We need the fixed axle that carries a drive wheel's hub, with the drive shaft turning inside it.

Datum: the outer face of the supporting arm, z outward.

- The arm is 19 mm steel with an 80 mm bore, of which you may use 10 mm of depth. It has four M12 threads on a 130 circle.
- Four M10 socket heads, 16 wide and 10 high, stand on the arm's face on a 100 circle, at 45 degrees to the M12.
- The hub begins at z = 15 and is 104 mm across as far as z = 35, so it turns inside the ring of M12 heads. Its 60 mm lip seal runs from 15 to 23.
- Two 32010 bearings, 50 x 80 x 20, start at z = 26 and 52. A self-locking KM10 nut, M50 x 1.5, holds them from 72 to 83. The hub's cover reaches in to 85.
- The drive shaft is 38 mm in diameter.

The wheel bears 6.6 kN at z = 55, plus 2 kN sideways at the tread, 125 mm off the axis. Yearly need: 120.

Everything here is round and must share one axis, so the axle is turned in one piece from C45 and then drilled.

- Flange: 158 mm across and 12 thick, 3 mm short of the hub. Four 13.5 mm holes take the M12. Four of 17.5 swallow the screw heads on the arm's face, so the flange sits flat.
- Spigot: 79.97 mm, 8 deep, to centre it in the arm.
- Journal: 60 mm for the seal, then 50 from z = 26. The step is the inner bearing's shoulder. The journal tapers from 60 mm at z = 23 to 57 mm at z = 26, to lead the seal's lip on as the hub slides home. A plain 0.5 mm chamfer would start at 59 mm, 2 mm wider, and could fold or cut the lip. The taper leaves the bearing a shoulder 3.5 mm high.
- End: an M50 x 1.5 thread from 74 to 84, behind a 47.5 mm relief.
- Bore: 40 mm, 1 mm clear of the shaft all round.

The weakest loaded section is the 50/40 tube at the shoulder. It sees 6.6 kN x 29 mm + 2 kN x 125 mm = 441 N m. With a section modulus of 7,245 mm³ that makes 61 N/mm².

The part in build123d (millimetres):

```python
"""Stub axle."""

import math
from functools import cache
from build123d import *

CLEAR = {3: 3.4, 4: 4.5, 5: 5.5, 6: 6.6, 8: 9, 10: 11, 12: 13.5}  # clearance holes, ISO 273
LEAD_IN = 0.5


def circle_of(count, d, first=0):
    return [(d / 2 * math.cos(a), d / 2 * math.sin(a)) for a in (math.radians(first + 360 * k / count) for k in range(count))]


HUB_BEARING = (50, 80, 20)
HUB_BEARINGS_Z = (26, 52)
HUB_END = 88
AXLE_PILOT = 80
STUB_FLANGE = 12
REDUCER_HOLES = circle_of(4, 100, 45)
STUB_HOLES = circle_of(4, 130)
FOOT = (Align.CENTER, Align.CENTER, Align.MIN)
CUT = Mode.SUBTRACT


def disc(d, z0, z1, spots=((0, 0),), mode=Mode.ADD):
    with Locations(*[(x, y, z0) for x, y in spots]):
        Cylinder(d / 2, z1 - z0, align=FOOT, mode=mode)


def drill(d, z0, z1, spots=((0, 0),)):
    disc(d, z0, z1, spots, CUT)


def contour(steps, inside=False):
    """(radius, z) along turned steps (d, z0, z1), with a lead-in on every outer corner."""
    out, c = [], LEAD_IN if inside else -LEAD_IN
    for k, (d, z0, z1) in enumerate(steps):
        proud = [not 0 <= n < len(steps) or (steps[n][0] - d) * c > 2 * c * c for n in (k - 1, k + 1)]
        out += [(d / 2 + c, z0), (d / 2, z0 + LEAD_IN)] if proud[0] else [(d / 2, z0)]
        out += [(d / 2, z1 - LEAD_IN), (d / 2 + c, z1)] if proud[1] else [(d / 2, z1)]
    return out


def lathe_section(outside, inside=()):
    bore = contour(inside, True) if inside else [(0, outside[0][1]), (0, outside[-1][2])]
    with BuildSketch(Plane.XZ, mode=Mode.PRIVATE) as section:
        Polygon(*contour(outside), *bore[::-1], align=None)
    return section.sketch


STUB_THREAD = (HUB_BEARINGS_Z[1] + HUB_BEARING[2] + 2, HUB_END - 4)  # M50 x 1.5
STUB_AXLE = ([(AXLE_PILOT - 0.03, -8, 0), (158, 0, STUB_FLANGE), (60, STUB_FLANGE, HUB_BEARINGS_Z[0]), (HUB_BEARING[0], HUB_BEARINGS_Z[0], STUB_THREAD[0] - 4),
              (47.5, STUB_THREAD[0] - 4, STUB_THREAD[0]), (HUB_BEARING[0], *STUB_THREAD)], [(40, -8, STUB_THREAD[1])])


@cache
def make_stub_axle():
    with BuildPart() as stub:
        revolve(lathe_section(*STUB_AXLE), Axis.Z)
        z = HUB_BEARINGS_Z[0]
        with BuildSketch(Plane.XZ):  # leads the seal's lip on: 57 at the shoulder, 60 from 3 below it; the cut runs 1 past both ends
            Polygon((30.5, z - 4), (30.5, z + 1), (28, z + 1), align=None)
        revolve(axis=Axis.Z, mode=CUT)
        drill(CLEAR[12], 0, STUB_FLANGE, STUB_HOLES)
        drill(17.5, 0, STUB_FLANGE, REDUCER_HOLES)  # room for the M10 heads on the arm's face
    return stub.part


result = make_stub_axle()
```
